In a scanning photometer a small motor has to put one of three glass filters into the beam, or nothing, or block it for a dark reading. Design the carrier.

The motor's shaft is the datum axis, z = 0 at the motor's face. The shaft is 2 mm thick, ends at z 9.5, and has a flat 0.5 mm from its axis from z 3 on. It moves in steps of 18 degrees. The beam runs parallel to it, 15 mm away, and is under 5 mm across. The filters are round, 8 mm wide and 1.5 mm thick. The motor's bracket and screws end at z 2.2. Other parts begin 22 mm from the axis, and at z 15 in front. The motor is weak, so keep the inertia down. Stray light is the enemy here. 3,000 a year.

Five states on a circle are 72 degrees apart, which is exactly four steps of the motor, so no position falls between steps.

A black ABS moulding is light and blocks the beam without paint. The disc is 41 mm across and 2.5 mm thick. Four of its places have a pocket of 8.1 mm, 1.5 mm deep, with a 6.4 mm hole behind. The filter rests on a ledge of about 0.8 mm, flush with the face, and the hole is wider than the beam. Three get glass and the fourth stays open. The fifth place is left solid: it gives the dark reading, and it also tells the controller where the disc stands. The solid web between two windows is dark too, but for three steps of the motor at most, and the stretch round the blind place for at least five. So the controller homes on the middle of the longest dark run, in light that all three filters pass.

A hub 5 mm wide and 3 mm long goes toward the motor and lengthens the grip on the thin shaft to 5.5 mm. The bore has the shaft's flat, with 0.03 mm of play, so the disc can go on at one angle only. The play would let it slide off, so it is glued to the shaft, and the filters are glued into their pockets.

The part in OpenSCAD (millimetres):

```openscad
// Filter disc. Five places: three filters, one open window, and a blind one for the dark reading and for homing.
// Here z = 0 is the disc's rear face, 7 mm in front of the motor's face.

$fn = 96;

FILTER_R = 15;
FILTER_D = 8;
DISC_D = 41;
eps = 0.01;

// The filter motor's 2 mm shaft has a flat at 1.5.
module motor_flat(play = 0) {
    difference() {
        circle(1 + play);
        translate([1.5 + play, 0])
            square([2, 2 + 4 * play], center = true);
    }
}

difference() {
    union() {
        cylinder(h = 2.5, d = DISC_D);
        translate([0, 0, -3])
            cylinder(h = 3 + eps, r = 2.5);
    }
    for (i = [0:3])
        rotate([0, 0, i * 72])
            translate([FILTER_R, 0, 0]) {
                translate([0, 0, -eps])
                    cylinder(h = 2.5 + 2 * eps, r = FILTER_D / 2 - 0.8);
                translate([0, 0, 1])
                    cylinder(h = 2, r = FILTER_D / 2 + 0.05);
            }
    linear_extrude(height = 8, center = true)
        motor_flat(0.03);
}
```
